The welding torch sits beside the axis of a robot's tool flange. I need the arm that carries it from the collision sensor to an adjustable joint. Set x outward to the torch, z ahead of the flange, y across.

The sensor's face is at z = 50, Ø58, with M5 threads at x = ±12 and Ø4 dowels at x = 0 and 21, standing 5 mm proud. The joint's centre is at x = 84, z = 74. There the torch clamp's Ø34 disc, 10 mm thick with an 8.4 mm hole, lies against your face at y = 7. An M8 screw clamps it through a cover with 3 mm under the head. A Ø4 pin, 11.5 mm from the screw towards the flange's axis, limits the setting and stands 6 mm proud. The clamp's barrel begins at x = 112.

Torch and cable weigh 1.5 kg, centred at z = 150; allow five times that in a stop. 1,000 a year, near the arc.

Position matters more than strength here: the torch must return to the same place after a change. I mill the arm from 6061-T6 flat bar, 14 mm thick, and anodise it.

In a stop, 74 N acts 76 mm ahead of the joint and twists the neck with 5.6 N m. Its section of about 19 × 14 mm sees some 7 MPa in shear. The thickness comes from the M5 heads, whose 9.5 mm counterbores leave 2.2 mm of wall on each side.

The foot is 24 mm high, with the heads sunk 12 mm. One dowel fits a reamed hole. The other fits a short slot, 4.03 mm wide, so it only sets the angle and the two never fight over their spacing.

The eye has a radius of 17 mm, to match the disc, and is tapped M8 right through. An M8 × 25 screw engages 12 mm. The pin's hole is reamed 6 mm deep.

The part in CadQuery (millimetres):

```python
"""Torch arm."""

import math
import cadquery as cq

SENSOR_TO = 50
HOLDER_PITCH = 24
KNUCKLE_OUT = 84
KNUCKLE_DOWN = 74
KNUCKLE_R = 17
HOLDER_T = 14
DRILL_POINT = math.tan(math.radians(20))

WAIST = 18
PIN_OUT = 11.5
PIN_D = 4
DOWEL_SLOT = (4.03, 1, 5.5)  # the second dowel only clocks the arm: width, travel, depth

arm = (
    cq.Workplane("XZ")
    .polyline([
        (-21, SENSOR_TO),
        (30, SENSOR_TO),
        (KNUCKLE_OUT, KNUCKLE_DOWN - WAIST / 2 + 2),
        (KNUCKLE_OUT, KNUCKLE_DOWN + WAIST / 2),
        (22, SENSOR_TO + 24),
        (-21, SENSOR_TO + 24),
    ])
    .close()
    .extrude(HOLDER_T / 2, both=True)
    .edges("|Y and (not >X)")
    .fillet(3)
)
knuckle = (
    cq.Workplane("XZ")
    .center(KNUCKLE_OUT, KNUCKLE_DOWN)
    .circle(KNUCKLE_R)
    .extrude(HOLDER_T / 2, both=True)
)
arm = (
    arm.union(knuckle)
    .edges("|Y")
    .filter(lambda e: KNUCKLE_OUT - KNUCKLE_R < e.Center().x < KNUCKLE_OUT - 0.1)
    .fillet(8)
)

# M8 thread through the knuckle
thread = (
    cq.Workplane("XZ")
    .center(KNUCKLE_OUT, KNUCKLE_DOWN)
    .circle(8 / 2)
    .extrude(HOLDER_T, both=True)
)

# Reamed hole for the knuckle pin, with its pilot hole beyond
pilot_r = (PIN_D - 0.2) / 2
pin = (
    cq.Workplane("XY", origin=(KNUCKLE_OUT - PIN_OUT, HOLDER_T / 2, KNUCKLE_DOWN))
    .polyline([
        (0, -7 - pilot_r * DRILL_POINT),
        (pilot_r, -7),
        (pilot_r, -6),
        (PIN_D / 2, -6),
        (PIN_D / 2, 0),
        (0, 0),
    ])
    .close()
    .revolve(360, (0, 0, 0), (0, 1, 0))
)
arm = arm.cut(thread).cut(pin)

# M5 holder screws and the first dowel, from the top of the foot
arm = (
    arm.copyWorkplane(cq.Workplane("XY", origin=(0, 0, SENSOR_TO + 24)))
    .pushPoints([(HOLDER_PITCH / 2, 0), (-HOLDER_PITCH / 2, 0)])
    .cboreHole(5.5, 9.5, 12)
)
dowel = cq.Workplane("XY", origin=(0, 0, SENSOR_TO - 1)).circle(4 / 2).extrude(26)

width, travel, depth = DOWEL_SLOT
slot = (
    cq.Workplane("XY", origin=(21, 0, SENSOR_TO))
    .slot2D(travel + width, width)
    .extrude(depth)
)

result = arm.cut(dowel).cut(slot)
```
